This bearing carries the finger lever of a powered splint at the knuckle. Datum: the outer face of the hand plate, which is 2 mm aluminium with a 10 mm H7 bore. A 7.9 mm stainless journal turns in it through 69°. The steel finger lever turns with the journal, parallel to the plate and 0.5 mm outside it, and must not rub on the aluminium. A separate washer takes thrust on the plate's inner face.

At a motor stall the journal presses sideways with about 117 N. Because the motor sits outside the plate, the lever also tries to tilt, with about 1.1 N m. There is no lubrication, and sweat and rain reach the joint. We build 150 splints a year with one each.

Two surfaces need a bearing, the bore and the outer face, so one flanged bush does both and no loose washer is needed on that side. The flange is 0.5 mm thick and fills the gap to the lever. It is 16 mm across, to give the tilting moment a wide base: 1.1 N m over 16 mm is about 70 N at the rim.

The sleeve is 1.9 mm long, 0.1 mm short of the plate's inner face, so it cannot push on the washer there. The journal's 117 N gives 117 / (7.9 × 1.9) = 7.8 MPa, which dry acetal carries at this speed. The outside is 10.04 mm for a light press, with a 0.3 mm lead-in, and the bore is 8 mm.

It is turned, drilled and reamed from rod in one set-up, so flange and bore come out square.

The model, in build123d:

```python
"""Pivot bush. Its flange lies on z = 0 and is the thrust washer of that side"""

from build123d import *

PIVOT_BORE = 10
BUSH_BORE = 8
BUSH_L = 1.9
BUSH_PRESS = 0.04
LEAD_IN = 0.3
WASHER_D = 16
WASHER_T = 0.5

outer = (PIVOT_BORE + BUSH_PRESS) / 2
with BuildPart() as bush:
    with BuildSketch(Plane.XZ):
        Polygon((BUSH_BORE / 2, -BUSH_L), (outer - LEAD_IN, -BUSH_L), (outer, LEAD_IN - BUSH_L), (outer, 0), (WASHER_D / 2, 0), (WASHER_D / 2, WASHER_T), (BUSH_BORE / 2, WASHER_T), align=None)
    revolve(axis=Axis.Z)

result = bush.part
```
